- Function: the top idler of a robot's rubber track. It lifts the belt's return run and sets its tension. Two a year.
- Datum: the wheel's inboard face, at 0; the belt covers 0 to 50 mm.
- Belt: 10 mm pitch teeth, 2.5 mm high, running on their tips. A guide rib at 25 mm is 13 mm wide at the belt's land (the base of the teeth), 8 mm high, with flanks at 20°.
- Axle: fixed, 15 mm, with two 15 x 35 x 11 mm shielded ball bearings, one flush with each face. Their inner rings must touch nothing on the wheel.
- Load: belt tension up to 500 N, turned through about 34°, so roughly 290 N on the axle.
- Belt speed: 2.3 m/s, both ways.
- Carpet dust, no lubrication; low mass matters.

Belt teeth rub on this wheel without oil, so I choose acetal: it slides dry and is light. It is turned from both ends, the second time in soft jaws that hold the finished rim.

The rim is 80 mm across and 50 mm wide. The belt's land rides 2.5 mm above it, so the rib's groove is set out from an 85 mm diameter: 14.5 mm wide and 9 mm deep there, with 20° flanks. That leaves 0.75 mm each side of the rib and 1 mm under it, so the teeth carry the load and the rib only guides.

Each end has an 11 mm deep bearing seat of 34.92 mm. The 0.08 mm press suits a plastic that yields more than metal. Between the seats a 30 mm bore clears the inner rings and leaves shoulders about 2.5 mm high for the outer ones. The groove's floor is 67 mm across, which leaves 18.5 mm of solid wall over the bore.

CAD program (FreeCAD, mm):

```python
"""Tensioner."""

import math
import FreeCAD as App
import Part
from FreeCAD import Vector

BREAK = 0.5  # chamfer on the rim's edges
DRIVE_BEARING = (15, 35, 11)
IDLER_PRESS = 0.08
TREAD_W = 50
TOOTH_H = 2.5
RIB_FLANK = 20
RIB_GROOVE_W = 14.5
RIB_GROOVE_H = 9
TENSIONER_D = 80
DRIVE_BORE = 30


def tan(a): return math.tan(math.radians(a))


def half_section(*runs):
    points = [Vector(r, 0, z) for run in runs for r, z in run]
    return Part.Face(Part.makePolygon(points + points[:1]))


def stepped(*steps, edge=BREAK):
    """Radius and height along a turned outside, from (diameter, length) steps; both ends are chamfered."""
    points, z = [], 0
    for d, length in steps:
        points += [(d / 2, z), (d / 2, z + length)]
        z += length
    (r0, z0), (r1, z1) = points[0], points[-1]
    return [(r0 - edge, z0), (r0, z0 + edge), *points[1:-1], (r1, z1 - edge), (r1 - edge, z1)]


def bored(*steps, edge=0.3):
    """The same for a bore, with a lead-in at both mouths."""
    return [(-r, z) for r, z in stepped(*[(-d, length) for d, length in steps], edge=edge)]


def vee(datum, width, depth, flank, rim, z):
    """A V groove about height z, that wide at the datum diameter and that deep under it: (radius, z) from rim to rim."""
    side = [(r, width / 2 + (r - datum / 2) * tan(flank)) for r in (rim / 2, datum / 2 - depth)]
    return [*((r, z - half) for r, half in side), *((r, z + half) for r, half in side[::-1])]


def turned_piece(outside, inside):
    section = half_section(outside, inside[::-1])
    return section.revolve(Vector(0, 0, 0), Vector(0, 0, 1), 360)


def wheel_inside(bearing, press, bore):
    _, d, width = bearing
    return bored((d - press, width), (bore, TREAD_W - 2 * width), (d - press, width))


TENSIONER_INSIDE = wheel_inside(DRIVE_BEARING, IDLER_PRESS, DRIVE_BORE)


def rib_groove(d, teeth=TOOTH_H):
    """An idler runs on the teeth's tips, so the belt's land lies that far off its rim."""
    return vee(d + 2 * teeth, RIB_GROOVE_W, RIB_GROOVE_H, RIB_FLANK, d, TREAD_W / 2)


def grooved(outside, groove): return [*outside[:-2], *groove, *outside[-2:]]


d = TENSIONER_D
inside = TENSIONER_INSIDE

result = turned_piece(grooved(stepped((d, TREAD_W)), rib_groove(d)), inside)
Part.show(result)
```
